A vertical ball screw hangs in two 12 x 28 x 8 mm bearings, whose upper face is flush with the top of an aluminium block. Something must keep their outer rings down. From the screw's axis on that top face: the inner ring turns out to 18.4 mm diameter, a turning collar of 18 mm passes upward, and a V-ring on the collar runs its lip on the upper side of the new part, within 26 mm diameter. Four pillars, 10 mm thick on a 76 x 30 mm pattern, stand on it, with M5 screws through them into the block. The screw can push up with 700 N steadily and with 2000 N at its motor's peak. The site is outdoors. Four pieces are needed each year.

The piece is a flat clamp that is also a running face for a seal. It is laser-cut from 4 mm S700MC steel. This is hot-rolled, so the upper side is rubbed smooth for the seal's lip; then the piece is zinc-plated against the weather.

The 20 mm bore clears the inner ring and leaves 1 mm round the collar, yet covers 4 mm of the 28 mm bearing all round, so it holds only the outer ring.

The pillars need 86 x 40 mm to stand on; the plate is 92 x 44 mm, with 5.5 mm holes for their screws.

Thickness and material follow from the upward push. Across the bore 24 mm of width is left. With the peak of 2000 N shared by the two ends, the bending moment is 1000 x (38 - 7.6) = 30,400 N mm on a section of 64 mm³. That is 475 MPa. 6061-T6, with about 275 MPa yield, would be too weak by a factor of 1.7; the yield of S700MC, 700 MPa, is 1.47 times the stress.

The part in CadQuery (millimetres):

```python
"""Bearing cap."""

import cadquery as cq

CAP_BORE = 20
CAP_T = 4  # S700MC steel, zinc-plated; aluminium would yield at the screw's peak push
MOTOR_PLATE = (92, 68, 10)
PILLARS = (76, 30)
PASS = {3: 3.4, 4: 4.5, 5: 5.5, 6: 6.6, 8: 9, 10: 11, 12: 13}

cap = (
    cq.Workplane("XY")
    .rect(MOTOR_PLATE[0], 44)
    .extrude(CAP_T)
    .edges("|Z")
    .fillet(4)
    .faces(">Z")
    .workplane(origin=(0, 0, CAP_T))
    .hole(CAP_BORE)
    .faces(">Z")
    .workplane(origin=(0, 0, CAP_T))
    .rarray(*PILLARS, 2, 2)
    .hole(PASS[5])
)

result = cap
```
